Two solar panels lie in recesses in the plastic deck of a pool robot, and this part holds each one down and keeps water out beneath it; at two per robot that makes 6,000 a year. Measured from the panel's centre, the panel is 194 x 349 mm, the recess floor is 198.6 x 353.6 mm, and a potted junction 14 mm across passes through a 15.5 mm hole in the floor, 110 mm toward the bow. In the sun the deck grows more than the panel, by 0.7 mm at each end, and a bead of sealant that is later poured into the gap round the panel needs something to rest on.

Screws would need holes through the laminate, and a stiff glue would crack or bow the panel as the deck grows. Double-sided acrylic foam tape holds, seals and gives way all at once. At 1 mm thick it takes the 0.7 mm of creep as 70% shear.

It is a frame of 198.2 x 353.2 mm, 0.2 mm short of the recess floor on each side. The frame is 15 mm wide: about 13 mm lies under the panel, and the outer 2 mm carries the sealant.

The junction's hole opens into the hull, so it gets its own seal. A bar 36 mm wide crosses the frame there, with a 17.5 mm hole that stays 1 mm back from the edge of the deck's hole and leaves at least 9 mm of tape around it. Frame and bar are one piece, cut by a steel-rule die, so there are no butt joints to leak.

The model, in CadQuery:

```python
"""Panel tape. Holds and seals the panel: a frame that also backs the sealant, and a bar that seals round the junction's hole."""

import math
import cadquery as cq

RECESS_W, RECESS_L, RECESS_DEPTH = 200, 355, 3  # width and length at the deck's face, from where the walls lean in by 10 degrees; depth to the panel's underside
TAPE_T, TAPE_W, TAPE_BAR = 1, 15, 36  # foam tape under each panel takes its 0.7 of creep at each end as shear
JUNCTION_Y = -110
JUNCTION_HOLE = 15.5


def tan(angle):
    return math.tan(math.radians(angle))


width, length = (size - 2 * (RECESS_DEPTH + TAPE_T) * tan(10) - 0.4 for size in (RECESS_W, RECESS_L))
opening = (
    cq.Workplane("XY")
    .rect(width - 2 * TAPE_W, length - 2 * TAPE_W)
    .extrude(TAPE_T)
    .edges("|Z")
    .fillet(3)
)
bar = (
    cq.Workplane("XY", origin=(0, JUNCTION_Y, 0))
    .rect(width, TAPE_BAR)
    .circle(JUNCTION_HOLE / 2 + 1)
    .extrude(TAPE_T)
)
tape = (
    cq.Workplane("XY")
    .rect(width, length)
    .extrude(TAPE_T)
    .edges("|Z")
    .fillet(1)
    .cut(opening)
    .union(bar)
)

result = tape
```
